In a home battery's cable junction, the bus lead from the module below has to join the lead to the module above and feed a branch into this module.

- Current: 31.6 A straight through, 7.9 A into the branch, at up to 480 V.
- The leads are 10 mm² stranded copper, in line with each other, and are joined at the bench.
- The joint is then drawn endways through a 9.7 mm bore into a chamber 45 mm long.
- There the branch, a 6 mm² copper wire, is joined on midway, at right angles and from the wall side.
- The leads' axis lies 10.5 mm from an earthed steel wall. Bare metal must stay at least 5.5 mm away from it.
- Resin then fills the chamber and takes pull and twist from the leads.
- Quantity: 80,000 a year.

A round butt splice suits a joint that must slide through a bore. I saw it from 8 mm soft copper bar, which crimps well, then drill and tin it. At 8 mm it has 0.85 mm all round in the 9.7 mm bore, for the corners of the crimps, and it lies 10.5 − 4 = 6.5 mm from the wall.

Each end has a 5.2 mm bore, 12.5 mm deep, countersunk to 6.5 mm to gather the strands. The barrel's section is 0.785 × (8² − 5.2²) = 29 mm², so it carries 31.6 / 29 = 1.1 A/mm², against 3.2 in the leads.

The length of 34 mm leaves 9 mm solid between the bores. The branch's socket is drilled there from the side, 3.5 mm wide and 6 mm deep. It keeps a 2 mm floor, so the solder cannot run through. In the chamber about 5 mm remains at each end for resin round the jackets.

CAD program (CadQuery, mm):

```python
"""Through link. A butt splice for two bus leads; y is out. Both barrels are crimped on the bench; the link is then drawn into its chamber through a spigot, and the tap soldered into its middle."""

import cadquery as cq

LINK_L, LINK_D, LINK_MOUTH = 34, 8, 6.5
LINK_BORE, LINK_SOCKET = (5.2, 12.5), (3.5, 6)  # holes for a lead and for the tap: across, deep

link = cq.Workplane("YZ").circle(LINK_D / 2).extrude(LINK_L / 2, both=True)
for end in ("<X", ">X"):
    link = link.faces(end).workplane().cskHole(LINK_BORE[0], LINK_MOUTH, 90, depth=LINK_BORE[1])

socket = (
    cq.Workplane("XZ", origin=(0, -LINK_D / 2, 0))
    .circle(LINK_SOCKET[0] / 2)
    .extrude(-LINK_SOCKET[1])
)
link = link.cut(socket)

result = link
```
